- Needed: 24,000 a year, two for each motor.
- Seals a lead outlet to IP67, both between cap and housing and round the 5 mm lead.
- Datum: the housing's face, z = 0, and the cap's rear edge, y = 0. The lead's axis lies at z = 6 mm and runs along y.
- Cap: 16.5 mm long. Its underside leaves 0.95 mm of height over a 13.6 mm width.
- Inside, the cap is 9.5 mm wide at the bottom, slightly narrower above, and 10.5 mm high. Round the lead a pocket is free from y = 12.3 to 15.3 mm, between a rib and the front wall.
- Cores and a connector pass through the housing's face between y = 1.5 and 11 mm, in an opening up to 10.5 mm wide.
- At the brake's outlet, the joint between rear bracket and frame crosses the housing's face at y = 14.5 mm.
- Oil splash, up to 100 °C.

Two separate seals would meet at a corner under the lead, and that corner would leak. One piece does both jobs: a flat gasket with a block standing on it.

The gasket is 13 × 16.5 mm and 1.2 mm thick, so the cap squeezes it by 0.25 mm, about a fifth. A window of 9.3 × 9.7 mm lets cores and connector through.

At the brake's outlet, window and bead lie wholly on the bracket. But a frame that stands proud there tilts the cap: a step of 0.25 mm takes 0.19 mm of the squeeze at the window's front edge. The frame's edge must be milled 0.5 mm lower under the cap, over its last 2.5 mm, before the motor is built.

The block's hole is 4.4 mm, so it is stretched over the 5 mm jacket and grips it. Round sides and top runs a bead 1 mm wide and 0.5 mm proud. A narrow bead seals with less force than a whole face, which matters under two small screws. The block is 2.4 mm thick in a 3 mm pocket, because rubber doesn't shrink when squeezed and needs room to bulge. Block and bead hold 179 mm³ of rubber, and fill nine tenths of the 196 mm³ that the pocket has round the lead. With a block of 2.8 mm they would hold 208 mm³, and the rest would be forced out along the lead or hold the cap up.

NBR stands the oil and the heat. It is compression moulded in one shot, with 0.6° of taper on the block.

CAD program (build123d, mm):

```python
"""Signal seal."""

from build123d import *

CAP_W = 12.5
CAP_H = 12
CAP_WALL = 1.5
CAP_FRONT_WALL = 1.2
GASKET_W = 13
GASKET_T = 1.2
GRIP_L = 3
GRIP_SQUEEZE = 0.6
BEAD_W, BEAD_H = 1, 0.5  # round the seal's block: at the lead's height it is squeezed by 17% from above and 28% from the sides
CAP_RIB = 1.1
LEAD_HEIGHT = 6
SIGNAL_CAP_L = 16.5
SIGNAL_D = 5
CAP_ROOM_W = CAP_W - 2 * CAP_WALL


def grip_from(length):
    return length - CAP_FRONT_WALL - GRIP_L


length = SIGNAL_CAP_L
lead_d = SIGNAL_D

window_end, middle, high = grip_from(length) - CAP_RIB, grip_from(length) + GRIP_L / 2, CAP_H - CAP_WALL - GASKET_T
with BuildPart() as seal:
    with BuildSketch():
        with Locations((0, length / 2)):
            RectangleRounded(GASKET_W, length, 0.5)
        with Locations((0, (CAP_WALL + window_end) / 2)):
            RectangleRounded(CAP_ROOM_W - 0.2, window_end - CAP_WALL, 1, mode=Mode.SUBTRACT)
    extrude(amount=GASKET_T)
    for proud, thick in ((0, GRIP_L - 0.6), (BEAD_H, BEAD_W)):  # block and bead fill nine tenths of the pocket round the lead
        with BuildSketch(Plane.XY.offset(GASKET_T)):
            with Locations((0, middle)):
                Rectangle(CAP_ROOM_W + 2 * proud, thick)
        extrude(amount=high + proud, taper=0.6)
    with Locations((0, length, LEAD_HEIGHT)):
        Cylinder((lead_d - GRIP_SQUEEZE) / 2, 2 * length, rotation=(90, 0, 0), mode=Mode.SUBTRACT)

result = seal.part
```
